A foot lever on a stair-climbing truck jams a pawl against a wheel to stop the truck rolling, and two of these posts carry the lever's 14 mm shaft, 27 mm above the flat top of a steel beam 34 mm wide. The lever and pawl hang outside the beam, so when someone pushes the parked truck with 250 N the outer post takes 1,290 N, directed 43° upward along the beam. The posts stand at the beam's two edges, their outward faces flush with its sides. Between them a cam of 26 mm radius turns on the shaft 0.5 mm from the inner post, the lever turns 1 mm outside the outer one, and the shaft swings 44°, by foot and in the wet; 600 posts are needed a year.

The pull runs along the beam, so each post is a flat plate standing in that direction. It is laser cut from 4 mm S235 and welded to the beam by its foot.

The weld must keep clear of what turns beside it. The cam's rim passes 27 − 26 = 1 mm above the beam, so a fillet on that side of the inner post would jam it, and a bead outside the outer post would rub on the lever. The outer post therefore gets a 3 mm fillet along its inner face, where the bending puts 25,000 / (2.1 × 32² / 6) = 70 MPa on the throat. The inner post gets its seam along the face that is flush with the beam's side. Both are also welded across the two ends of the foot.

The foot is 32 mm long. Of the 1,290 N, 940 N acts along the beam at 27 mm, giving 25 N m on 4 × 32² / 6 = 683 mm³, or 37 MPa. The upward pull adds 7. Round the shaft a 12 mm radius leaves 2 × 4.8 × 4 = 38 mm², or 34 MPa at full pull. Mild steel is ample.

From the round head the sides run straight out to the foot, so the plate widens as the bending grows.

The hole is 14.4 mm. That play lets the shaft turn freely in two posts that welding may pull slightly out of line. For a slow foot movement of 44° I fit no bush.

The part in CadQuery (millimetres):

```python
"""Pedal post, drawn lying flat. The origin is on the shaft's axis, X runs along the beam and Y upward; the foot is at Y = -27."""

import math
import cadquery as cq

BEAM_Z = 131
PARK_AT = (490, 158)
PARK_SHAFT_D = 14
PARK_POST_T = 4
PARK_PLAY = 0.4

HEAD_R = 12
FOOT_HALF_W = 16


def polar(r, angle):
    return r * math.cos(angle), r * math.sin(angle)


foot = BEAM_Z - PARK_AT[1]

# where the flank from the foot's right corner touches the round head
touch_x, touch_y = polar(
    HEAD_R, math.atan2(foot, FOOT_HALF_W) + math.acos(HEAD_R / math.hypot(FOOT_HALF_W, foot))
)

result = (
    cq.Workplane("XY")
    .moveTo(-FOOT_HALF_W, foot)
    .lineTo(FOOT_HALF_W, foot)
    .lineTo(touch_x, touch_y)
    .threePointArc((0, HEAD_R), (-touch_x, touch_y))
    .close()
    .extrude(PARK_POST_T)
    .faces(">Z")
    .workplane(origin=(0, 0, 0))
    .hole(PARK_SHAFT_D + PARK_PLAY)
)
```
